A 4 mm steel shaft turns at 24 rpm inside a desk ornament. A gear motor's coupling carries one end, and this part carries the other.

- It sits in a beech upright 5 mm thick and 12 mm wide, rounded about the shaft's axis. The hole is drilled to suit, but at least 2.5 mm of wood must remain round it.
- On the motor side a rotating disc runs 0.85 mm from the upright's face. On the other side the shaft sticks out 1.5 mm and there is 10 mm of free room.
- Upright and motor are mounted separately, so expect their axes to miss each other by up to 0.1 mm.
- Radial load is 5 N at worst, when someone holds the mechanism. There is no axial load.
- It runs for hours at a time, indoors, and nobody will oil it.
- Yearly need: 300.

At 5 N on a 4 × 6 mm bearing area the pressure is about 0.2 MPa, and the surface speed is about 5 mm/s. Plain brass against steel copes with that, so a ball bearing would add nothing.

The bore is 4.2 mm. A close fit would force the shaft to bend whenever the motor sits 0.1 mm off; this one accepts it, at the price of a little looseness.

The body is 5.9 mm across and 5 mm long, for a 6 mm hole with room for glue, which leaves 3 mm of beech all round. A flange 7.5 mm across and 1 mm thick sets the depth. It has to be on the side away from the disc, where the gap is only 0.85 mm.

Seat and bore are turned in one chucking so that they run true to each other. A 0.2 mm chamfer leads the plain end into the wood.

The model, in FreeCAD:

```python
"""Bush."""

import FreeCAD as App
import Part
from FreeCAD import Vector

BUSH_D, BUSH_BORE, BUSH_FLANGE, BUSH_LEAD = 5.9, 4.2, (7.5, 1), 0.2
CHEEK_T = 5

bush = Part.makeCylinder(BUSH_D / 2, CHEEK_T)
flange = Part.makeCylinder(BUSH_FLANGE[0] / 2, BUSH_FLANGE[1], Vector(0, 0, -BUSH_FLANGE[1]))
bore = Part.makeCylinder(BUSH_BORE / 2, CHEEK_T + BUSH_FLANGE[1] + 2, Vector(0, 0, -BUSH_FLANGE[1] - 1))
bush = bush.fuse(flange).cut(bore).removeSplitter()
top_edges = [e for e in bush.Edges if abs(e.CenterOfMass.z - CHEEK_T) < 1e-4]
bush = bush.makeChamfer(BUSH_LEAD, top_edges)

result = bush
Part.show(result)
```
